The drum of a cable reel has an opening through which the cable's inner plug is reached. Cover it, so that the first layer of cable winds over it smoothly. It is opened by hand a few times in its life, in the wet. 1,000 a year.

Datum: the drum's axis and its middle plane, in mm. The drum's radius is 45 at the middle and grows by 1° toward both ends; its wall is 2.5 thick. The opening is 28 wide at the middle, its sides close in by 3° toward each end, and it ends 55 from the middle on both sides with rounded corners. Round it runs a rebate, 3 wide and 1 deep. Inside the drum, a floor 5 thick meets the wall at the middle plane; within the opening it is cut back to 4.5 below the drum's surface.

The 4 mm cable, with its plug already fitted below, comes out 6 to one side of the opening's centre line and 48 from the middle. The cover must let it through.

Pressed EPDM suits this: it bends for fitting and ages well outdoors.

The outer lip is 1 mm thick and follows the drum's slight double cone, so it fills the rebate flush and the cable finds no step. It stays 0.3 mm short of the rebate's edge all round. Below it, a body fills the opening to the wall's full depth. It does not hold the middle up: rubber this thin gives under a few newtons of the cable's pull, until the cable lies straight across the opening, 45 − √(45² − 14²) = 2.2 mm below the round. That is a shallow flat without a step, and the cable still winds over it.

Nothing else holds the cover, so it snaps in. Four beads along the two long sides, 3 mm wide and 1.5 mm high, reach 0.7 mm under the opening's edges. They stop short of the ends, so the cover can be peeled up from there. At the middle they leave 10 mm free, which clears the drum's floor.

The plug cannot pass a 4 mm hole. The cable's hole, 4.2 mm wide, therefore has a slit that runs out through the cover's near end, and the cable is pushed in sideways. The slit stands 1.2 mm open and the hole is 6.2 mm long, so the cover does not seal: grit and water get in there.

The model, in build123d:

```python
"""Hatch cover."""

from functools import cache
from math import radians, tan
from build123d import *

DRAFT = 1
SHUT_OFF = 3  # the lean of an opening's edges where a mould's halves shut on each other
REEL_WALL = 2.5
DRUM_D = 90
DRUM_END = 71
HATCH_W = 28
HATCH_L = 55
COVER_LAP, COVER_LIP_T, COVER_BARB, COVER_BEAD, TETHER_EXIT = 3, 1, 0.7, (3, 1.5), (6, 48)  # a rubber cover lies flush in the hatch's rebate
TETHER = 4


def lean(height, angle=DRAFT):
    return height * tan(radians(angle))


def both_sides(corners):
    """The corners of the right side, from below, and their mirror images."""
    return [*corners, *[(-x, *rest) for x, *rest in reversed(corners)]]


def outline(corners, inset=0):
    """A polygon through (x, y) or (x, y, corner radius), moved in by inset."""
    points = [c[:2] for c in corners]
    area = sum(a[0] * b[1] - a[1] * b[0] for a, b in zip(points, points[1:] + points[:1]))
    with BuildSketch() as sketch:
        Polygon(*(points if area > 0 else points[::-1]), align=None)
        for x, y, radius in (c for c in corners if len(c) > 2):
            fillet(sketch.vertices().sort_by_distance((x, y, 0))[0], radius)
        if inset:
            offset(amount=-inset)
    return sketch.sketch


def oblong(width, height, radius=0, at=(0, 0), angle=0):
    with BuildSketch() as sketch:
        with Locations(at):
            RectangleRounded(width, height, radius, angle) if radius else Rectangle(width, height, angle)
    return sketch.sketch


def slot(a, b, width):
    with BuildSketch() as sketch:
        SlotCenterPoint((Vector(a) + Vector(b)) / 2, b, width)
    return sketch.sketch


def prism(sketch, start, end, angle=0, edge=0):
    """The sketch from height start to end, narrowing by the draft angle, with the edge at its end rounded."""
    way = 1 if end > start else -1
    with BuildPart() as body:
        extrude(Pos(0, 0, start) * sketch, amount=end - start, dir=(0, 0, 1))
        if angle:
            draft([f for f in body.faces() if abs(f.normal_at().Z) < 0.01], Plane((0, 0, start), z_dir=(0, 0, way)), angle)
        if edge:
            fillet(body.faces().sort_by(Axis.Z)[-1 if way > 0 else 0].edges(), edge)
    return body.part


def turned(profile, at=(0, 0)):
    """The profile (radius, height) or (radius, height, corner radius), turned about an upright axis."""
    with BuildPart() as body:
        revolve(Plane.XZ * outline(profile), Axis.Z)
    return Pos(*at) * body.part


def drum_layer(inner, outer):
    """What lies between two depths under the surface of half the drum."""
    drum, end = DRUM_D / 2, DRUM_D / 2 + lean(DRUM_END)
    return turned([(drum - inner, 0), (drum - outer, 0), (end - outer, DRUM_END), (end - inner, DRUM_END)])


def drum_arch(width, length):
    """Half an opening, from the drum's middle plane toward +z, on the drum's -x side."""
    return Plane.YZ * prism(outline(both_sides([(width / 2, 0), (width / 2 - lean(length, SHUT_OFF), length, 0.3 * width)])), 0, -DRUM_D)


@cache
def make_hatch_cover():
    """It lies as on the drum, whose axis is z and whose middle plane is z = 0, with its outside toward -x. Four beads catch under the hatch's edges, and the tether is pushed through a slit into its hole."""
    (width, height), (y, z), under = COVER_BEAD, TETHER_EXIT, REEL_WALL + 0.05
    edge = [(HATCH_W / 2 + COVER_BARB - lean(at, SHUT_OFF), at) for at in (2 * REEL_WALL, HATCH_L - 12)]
    bead = [*edge, *[(a - width, b) for a, b in reversed(edge)]]
    with BuildPart() as cover:
        add(drum_arch(HATCH_W + 2 * (COVER_LAP - 0.3), HATCH_L + COVER_LAP - 0.3) & drum_layer(COVER_LIP_T, 0))
        add(drum_arch(HATCH_W, HATCH_L) & drum_layer(under, COVER_LIP_T / 2))
        add([Plane.YZ * prism(outline([(k * a, b) for a, b in bead]), 0, -DRUM_D) & drum_layer(under + height, under) for k in (-1, 1)])
        mirror(about=Plane.XY)
        add(Plane.YZ * prism(slot((y - 1, z), (y + 1, z), TETHER + 0.2) + oblong(1.2, 2 * (HATCH_L - z), at=(y, HATCH_L)), 0, -DRUM_D), mode=Mode.SUBTRACT)
    return cover.part


result = make_hatch_cover()
```
